This part closes the rear of a servo motor's stator and carries the rear bearing. Datum: the stack's rear face, z rearward, x across, y up; mm.

- Stack: 130 square, flats 79, corners cut to a 125 circle, with a 118 spigot 2.5 proud. End turns and wires reach z 21, radius 57.5.
- Bearing 47 × 14 at z 16 to 30, 300 N radial. It must slide against a wave spring that needs 2.5 behind it. An 18 shaft passes on.
- M5 tie bolts at (±59.5, ±34); 4 mm pins at (22, −60), 6 deep from both sides.
- Encoder housing from z 36: bore 106.4, O-ring 104 × 1.5.
- Encoder feet at z 41.5: four M3 at radius 45, 14° above and below horizontal. A sensor wire passes at radius 44, 15° from straight down toward +x.
- Terminal box on a deck at y 66.5: M4 at z 14.5, x ±30; earth M4 at z 26, x 22. Three lugged leads rise at z 25, x −5, 4 and 13.

Coolant spray; 3,000 a year.

Bosses, thin walls and many cored holes at 3,000 a year suit die casting, and A380 is ample for 300 N. The die parts at the rear face, with 1° of draft outside and 2° on the main core.

Stack register and bearing seat are bored in one chucking, since together they centre the rotor. The seat is 47.01 mm, so the ring can slide, and it runs to z 32.5 to hold the spring. The bearing boss is 56 mm across; four 3 mm webs tie it to the outer wall over a 4 mm floor.

A 5.5 mm high spigot enters the housing. Its groove floor of 104 mm leaves 1.2 mm for the 1.5 mm O-ring, a squeeze of 20%. Four pads inside the spigot rise to the encoder's feet.

The leads already carry lugs, so they pass through a 26 mm wide window that is open upward and to the rear as the shield slides home. The deck has 8 mm deep M4 holes for the box; the earth hole breaks through into the room for the end turns and has 6.4 mm of thread. Joint faces stay unpainted, and a bead of anaerobic sealant must close their rims against coolant: the stack joint has no O-ring, and the window opens into the housing joint outside the ring.

CAD program (build123d, mm):

```python
"""Rear shield.

The part's z starts at the stack's rear face. Names that end in _X are stations along the shaft,
counted from the motor's front flange face, 91 further forward.
"""

from functools import cache
from math import cos, radians, sin, tan
from build123d import *

FRAME = 130
FLAT_W, FLAT_EDGE_R = 79, 4
NOTCH_D, NOTCH_ROOT_R = 125, 3
SHIELD_X = 91
HOUSING_X = 127
TIE_Y, TIE_Z = 59.5, 34
TIE_SPOTS = [(i * TIE_Y, j * TIE_Z) for i, j in ((1, 1), (-1, 1), (-1, -1), (1, -1))]
DOWEL_SPOT = (22, -60)
DOWEL_D = 4
DOWEL_DEPTH = 6
CLEAR = {2.5: 2.9, 3: 3.4, 4: 4.5, 5: 5.5, 8: 9}
DRAFT, CORE_DRAFT, SHORT_DRAFT = 1, 2, 3
DIE_STOCK = 0.5
LEAD_IN, CORED_LEAD_D = 0.5, 3
CAST_R = 3
SPIGOT_D = 118
REGISTER_DEPTH = 4.5
SHIELD_L = HOUSING_X - SHIELD_X
DECK_H = 66.5
DECK_W = 70
DECK_X = 99
DECK_CORNER_R = 4
REAR_ROOM_D, BAY_W, BAY_SPAN, REAR_WALL, DIE_R = 117, 71, 122, 3.5, 1
TIE_BOSS_D, DOWEL_BOSS_D, DECK_BOSS_D, DECK_BOSS_H, CORE_PIN_D = 10, 8, 10, 60, 5.4
REAR_BEARING, REAR_BEARING_X, REAR_BOSS_D, REAR_FLOAT = (20, 47, 14), 107, 56, 0.01  # 6204
SPRING_END_X = HOUSING_X - REAR_WALL
TAIL_HOLE_D, WEB_T, WEB_H = 22, 3, 10
NECK_D, NECK_BORE, NECK_H, NECK_PLAY = 106.4, 100, 5.5, 0.06
ORING_BORE = 104
ORING_GROOVE_W = 2.1
ORING_Z = 2.6
MOUNT_R, MOUNT_BOSS_D, MOUNT_SPREAD = 45, 9, 14
WINDOW_X = 111
WINDOW_W = 26
WINDOW_FLOOR = 55
WINDOW_CORNER_R = 4.5
SENSOR_HOLE_D, SENSOR_HOLE_R = 6, 44
EARTH_X, EARTH_Y = 117, 22
DECK_THREAD = 8
BOX_X = 135.5
BOX_SCREW_PITCH = 60
BOX_SPOTS = [(i * BOX_SCREW_PITCH / 2, j * BOX_SCREW_PITCH / 2) for i, j in ((-1, -1), (-1, 1), (1, 1), (1, -1))]
BLOCK_Y = 4
BOARD_TURN = 15  # the sensor wire's hole lies this many degrees from straight down


def polar(r, angle):
    return r * cos(radians(angle)), r * sin(radians(angle))


EAR_ANGLES = [a + side * MOUNT_SPREAD for a in (0, 180) for side in (-1, 1)]
EAR_SPOTS = [polar(MOUNT_R, a) for a in EAR_ANGLES]
SENSOR_ANGLE = BOARD_TURN - 90
SENSOR_SPOT = polar(SENSOR_HOLE_R, SENSOR_ANGLE)


def half_section(points):
    """The half section of a turned shape, from (diameter, z) corners."""
    with BuildSketch(Plane.XZ) as section:
        Polygon(*[(d / 2, z) for d, z in points], align=None)
    return section.sketch


def deck(height):
    """A level plane above the shaft: x along the shaft, y across."""
    return Plane((0, height, 0), x_dir=(0, 0, 1), z_dir=(0, 1, 0))


def downward(z):
    return Plane((0, 0, z), x_dir=(-1, 0, 0), z_dir=(0, 0, -1))


def sharp_corners(sketch):
    edges = sketch.face().outer_wire().order_edges()
    kinks = [edge @ 0 for before, edge in zip([edges[-1], *edges], edges) if (before % 1).get_angle(edge % 0) > 1]
    return [v for v in sketch.vertices() if any((Vector(v) - kink).length < 0.001 for kink in kinks)]


def body_outline(plane=Plane.XY):
    """The square body, its corners notched for the mounting screws and their key."""
    with BuildSketch(plane) as outline:
        RectangleRounded(FRAME, FLAT_W, FLAT_EDGE_R)
        RectangleRounded(FLAT_W, FRAME, FLAT_EDGE_R)
        Circle(NOTCH_D / 2)
        fillet(sharp_corners(outline), NOTCH_ROOT_R)
    return outline.sketch


def register(z, way):
    """The recess in a shield that takes the stack's spigot."""
    return [(SPIGOT_D + 2 * LEAD_IN, z), (SPIGOT_D, z + way * LEAD_IN), (SPIGOT_D, z + way * REGISTER_DEPTH)]


def neck(z, way):
    """A spigot that enters the encoder housing, from its tip to its root."""
    d = NECK_D - NECK_PLAY
    return [(d - 2 * LEAD_IN, z + way * NECK_H), (d, z + way * (NECK_H - LEAD_IN)), (d, z)]


def oring_groove(z):
    return half_section([(ORING_BORE, z - ORING_GROOVE_W / 2), (NECK_D, z - ORING_GROOVE_W / 2), (NECK_D, z + ORING_GROOVE_W / 2), (ORING_BORE, z + ORING_GROOVE_W / 2)])


def turned_away(profile, z):
    """All that lies between a turned outside profile and the level z."""
    return half_section([(0, z), (0, profile[0][1]), *profile, (2 * FRAME, profile[-1][1]), (2 * FRAME, z)])


@cache
def rear_shield_casting():
    back, floor, boss = SHIELD_L + DIE_STOCK, SHIELD_L - REAR_WALL, REAR_BEARING_X - SHIELD_X
    with BuildPart() as room:
        with BuildSketch(Plane.XY.offset(-DIE_STOCK)) as mouth:
            Rectangle(BAY_SPAN, BAY_W)
            Rectangle(BAY_W, BAY_SPAN)
            Circle(REAR_ROOM_D / 2)
            with Locations(*TIE_SPOTS):
                Circle(TIE_BOSS_D / 2, mode=Mode.SUBTRACT)
            with Locations(DOWEL_SPOT):
                Circle(DOWEL_BOSS_D / 2, mode=Mode.SUBTRACT)
            with Locations((0, DECK_BOSS_H)), GridLocations(BOX_SCREW_PITCH + DECK_BOSS_D, 0, 2, 1):
                SlotCenterToCenter(DECK_BOSS_D - 2, DECK_BOSS_D, mode=Mode.SUBTRACT)
            fillet(sharp_corners(mouth), 2.5 * DIE_R)
        extrude(amount=floor + DIE_STOCK)
        draft(room.faces().sort_by(Axis.Z)[1:-1], Plane.XY.offset(-DIE_STOCK), CORE_DRAFT)
        with BuildSketch(downward(floor)):
            Circle(REAR_BOSS_D / 2)
        extrude(amount=floor - boss, taper=CORE_DRAFT, mode=Mode.SUBTRACT)
        fillet(room.edges().group_by(Axis.Z)[-1], DIE_R)
        with BuildSketch(downward(floor)), PolarLocations((REAR_BOSS_D + REAR_ROOM_D) / 4, 4, 45):
            Rectangle((REAR_ROOM_D - REAR_BOSS_D) / 2 + WEB_T, WEB_T)
        extrude(amount=WEB_H, taper=CORE_DRAFT, mode=Mode.SUBTRACT)
        with BuildSketch(Plane.XY.offset(boss)):
            Circle(REAR_BEARING[1] / 2 - DIE_STOCK)
        extrude(amount=floor - boss - DIE_STOCK, taper=CORE_DRAFT)
    with BuildPart() as pad:
        with BuildSketch(Plane.XY.offset(back)), Locations((0, DECK_H + 2 * DIE_STOCK)):
            Rectangle(DECK_W, FLAT_EDGE_R + 1, align=(Align.CENTER, Align.MAX))
        extrude(amount=DECK_X - SHIELD_X - back, taper=DRAFT)
        fillet(pad.faces().sort_by(Axis.Z)[0].edges().sort_by(SortBy.LENGTH)[:2], DECK_CORNER_R)
    with BuildPart() as casting:
        extrude(body_outline(downward(back)), back + DIE_STOCK, taper=DRAFT)
        add(pad.part)
        add(room.part, mode=Mode.SUBTRACT)
        with BuildSketch(Plane.XY.offset(-DIE_STOCK)), Locations(*TIE_SPOTS):
            Circle((CLEAR[5] - DIE_STOCK) / 2)
        extrude(amount=back + DIE_STOCK, taper=DRAFT, mode=Mode.SUBTRACT)
        # The deck's bosses are cored from both ends, up to the box screws
        screw = SHIELD_DECK_SPOTS[0][0]
        for plane, depth in ((Plane.XY.offset(-DIE_STOCK), screw + DIE_STOCK), (downward(back), back - screw)):
            with BuildSketch(plane), Locations((0, DECK_BOSS_H)), GridLocations(BOX_SCREW_PITCH + CORE_PIN_D / 2, 0, 2, 1):
                SlotCenterToCenter(CORE_PIN_D / 2, CORE_PIN_D - DIE_STOCK)
            extrude(amount=depth - 4, taper=CORE_DRAFT, mode=Mode.SUBTRACT)
        for z, way in ((-DIE_STOCK, 1), (back, -1)):
            with BuildSketch(Plane((*DOWEL_SPOT, z), z_dir=(0, 0, way))):
                Circle(CORED_LEAD_D / 2)
            extrude(amount=DOWEL_DEPTH + DIE_STOCK, taper=CORE_DRAFT, mode=Mode.SUBTRACT)
        revolve(cast_neck(back, 1), Axis.Z)
        with BuildSketch(Plane.XY.offset(back)), Locations(*[Rot(0, 0, a) * Pos(MOUNT_R + 1.5, 0) for a in EAR_ANGLES]):
            RectangleRounded(MOUNT_BOSS_D + 3, MOUNT_BOSS_D, CAST_R)
        extrude(amount=NECK_H, taper=SHORT_DRAFT)
    return casting.part


def cast_neck(z, way):
    lean = 2 * NECK_H * tan(radians(SHORT_DRAFT))
    return half_section([(NECK_BORE - lean, z), (NECK_D + 2 * DIE_STOCK + lean, z), (NECK_D + 2 * DIE_STOCK, z + way * NECK_H), (NECK_BORE, z + way * NECK_H)])


REAR_BORE = [(d, x - SHIELD_X) for d, x in [(REAR_BEARING[1] + 2 * LEAD_IN, REAR_BEARING_X), (REAR_BEARING[1] + REAR_FLOAT, REAR_BEARING_X + LEAD_IN),
                                           (REAR_BEARING[1] + REAR_FLOAT, SPRING_END_X), (TAIL_HOLE_D, SPRING_END_X), (TAIL_HOLE_D, HOUSING_X + 1)]]
SHIELD_DECK_SPOTS = [(BOX_X + x - SHIELD_X, y) for x, y in BOX_SPOTS[:2]]
EARTH_SPOT = (EARTH_X - SHIELD_X, EARTH_Y)

with BuildPart() as shield:
    add(rear_shield_casting())
    split(bisect_by=Plane.XY)
    split(bisect_by=deck(DECK_H), keep=Keep.BOTTOM)
    revolve(turned_away(neck(SHIELD_L, 1), SHIELD_L + 2 * NECK_H), Axis.Z, mode=Mode.SUBTRACT)
    revolve(oring_groove(SHIELD_L + ORING_Z), Axis.Z, mode=Mode.SUBTRACT)
    revolve(half_section([(0, 0), *register(0, 1), (REAR_BORE[0][0], REGISTER_DEPTH), *REAR_BORE, (0, REAR_BORE[-1][1])]), Axis.Z, mode=Mode.SUBTRACT)
    with Locations(*TIE_SPOTS):
        Hole(CLEAR[5] / 2)
    with Locations((*DOWEL_SPOT, 0), (*DOWEL_SPOT, SHIELD_L)):
        Cylinder(DOWEL_D / 2, 2 * DOWEL_DEPTH, mode=Mode.SUBTRACT)
    with Locations(*EAR_SPOTS):
        Hole(3 / 2)
    with Locations(SENSOR_SPOT):
        Hole(SENSOR_HOLE_D / 2)
    with Locations(deck(DECK_H)), Locations(*SHIELD_DECK_SPOTS, EARTH_SPOT):
        Hole(4 / 2, DECK_THREAD)
    # A window, open upward and to the rear: the leads pass it with their lugs on as the shield slides home
    with BuildSketch(deck(WINDOW_FLOOR)), Locations((WINDOW_X - SHIELD_X, BLOCK_Y)):
        RectangleRounded(SHIELD_L, WINDOW_W, WINDOW_CORNER_R, align=(Align.MIN, Align.CENTER))
    extrude(amount=DECK_H - WINDOW_FLOOR, mode=Mode.SUBTRACT)

result = shield.part
```
